Pupils use these stops to keep arms, gears and rods from sliding sideways in a construction toy. They push them on by thumb and pull them off to rebuild.

- Fits plain 2 mm nickel-plated steel rod, anywhere along its length and from either end.
- Some stops hold a moulded arm whose slot, 2.3 mm wide, slides across the rod. The stop must not enter the slot.
- The shortest free rod end is 3.5 mm.
- Side load up to 7 N, from an arm that is pulled out of line.
- Push to fit: 60 N at most.
- Arms and brackets rub on its end faces at up to 93 rpm, and one lightly loaded gear at 2,700 rpm.
- 650,000 a year, from a mould without slides.

Thumb force and reuse point to a soft, tough plastic, so this is moulded HDPE. The bore is 1.9 mm on a 2 mm rod, but only the middle 1.5 mm of its length grips. Cones of 0.75 mm at both ends widen to 2.5 mm, so the collar finds the rod from either side and cannot be put on the wrong way round. I estimate 40 N to push it on, which leaves room above the 7 N side load; grip after long storage is to be tested.

The outside is 5 mm across, which leaves end faces of 4.4 mm inside the rounded edges. They cover a 2.3 mm slot by 1.05 mm on each side. At 3 mm long it fits the shortest rod end with 0.5 mm to spare.

The edges are rounded by 0.3 mm. The mould parts where that radius ends, and the gate sits there on the rim, so both rubbing faces stay free of a scar.

The part in build123d (millimetres):

```python
"""Collar."""

from build123d import *

LOW = (Align.CENTER, Align.CENTER, Align.MIN)
lead_in = 0.3
collar_d, collar_l = 5, 3
collar_bore, collar_land = 1.9, 1.5  # a thumb pushes it on with 40 N


def turned(*corners):
    """A room round Z, from the corners (r, z) of its wall."""
    with BuildSketch(Plane.XZ, mode=Mode.PRIVATE) as half:
        Polygon((0, corners[0][1]), *corners, (0, corners[-1][1]), align=None)
    return Solid.revolve(half.sketch.face(), 360, Axis.Z)


def bore(d, length, lead=lead_in):
    """The room of a bore from z = 0 up, with a lead-in at both ends."""
    r = d / 2
    return turned((r + lead_in, 0), (r, lead), (r, length - lead), (r + lead_in, length))


with BuildPart() as collar:
    Cylinder(collar_d / 2, collar_l, align=LOW)
    fillet(collar.edges().filter_by(GeomType.CIRCLE), lead_in)
    add(bore(collar_bore, collar_l, (collar_l - collar_land) / 2), mode=Mode.SUBTRACT)

result = collar.part
```
